A forging manipulator's tongs hang on posts, each made of two parallel 20 mm plates that measure 95 mm over their outer faces. This part ties the two plates together along the front. Their ends are rounded to 70 mm about two pins; with the lower pin as datum, the upper one is 75 mm behind and 455 above. A lifting arm with an eye of 62 mm radius turns between the plates on the lower pin. It enters from behind and swings from 18° above to 14° below the horizontal. At the upper pin a bar pulls rearward with about 35 kN, 102 mm outside the middle of the pair, so the post is twisted by 3.6 kN m. Heat and scale come from the front. Twelve are needed each year.

Two separate plates resist twist poorly, and the arm needs the rear open. The tie therefore closes the front, reaches partly round both ends, and turns the pair into a channel.

It is one strip of 8 mm S355, 95 mm wide so that it covers both plates' edges. It runs straight between the ends and wraps 75° round each of them, with 12 mm of straight strip beyond. The inside radius is 70 mm, so it lies on the plates' edges for welding and passes the arm's eye with 8 mm to spare. The lower wrap ends before it reaches the arm's path at full lift.

The strip is laser-cut about 680 mm long and its ends are rolled. A single piece has no joint across the front, where scale falls.

The part in FreeCAD (millimetres):

```python
"""Post strap, lying on its side: the origin is on the lower pin's axis, x runs rearward, y up and z across the plates."""

import math
import FreeCAD as App
import Part
from FreeCAD import Vector

POST_TOP = (75, 455)
POST_X, POST_T, POST_R, STRAP_T = (275, 350), 20, 70, 8


def polar(r, angle, centre=(0, 0)):
    return Vector(centre[0] + r * math.cos(math.radians(angle)), centre[1] + r * math.sin(math.radians(angle)), 0)


def strap_path(r, wrap=75, tail=12):
    """One side, at radius r, of the strap that closes the front of a post and wraps round both its ends."""
    front = math.degrees(math.atan2(POST_TOP[1], POST_TOP[0])) + 90
    low = [polar(r, front + a) for a in (wrap, wrap / 2, 0)]
    high = [polar(r, front - a, POST_TOP) for a in (0, wrap / 2, wrap)]
    start = polar(tail, front + wrap + 90, low[0])
    end = polar(tail, front - wrap - 90, high[2])
    edges = [
        Part.LineSegment(start, low[0]).toShape(),
        Part.Arc(*low).toShape(),
        Part.LineSegment(low[2], high[0]).toShape(),
        Part.Arc(*high).toShape(),
        Part.LineSegment(high[2], end).toShape(),
    ]
    return start, edges, end


STRAP_W = POST_X[1] + POST_T - POST_X[0]

face_start, face, face_end = strap_path(POST_R)
back_start, back, back_end = strap_path(POST_R + STRAP_T)
section = Part.Wire([
    *face,
    Part.LineSegment(face_end, back_end).toShape(),
    *back[::-1],
    Part.LineSegment(back_start, face_start).toShape(),
])
strap = Part.Face(section).extrude(Vector(0, 0, STRAP_W))

result = strap
Part.show(result)
```
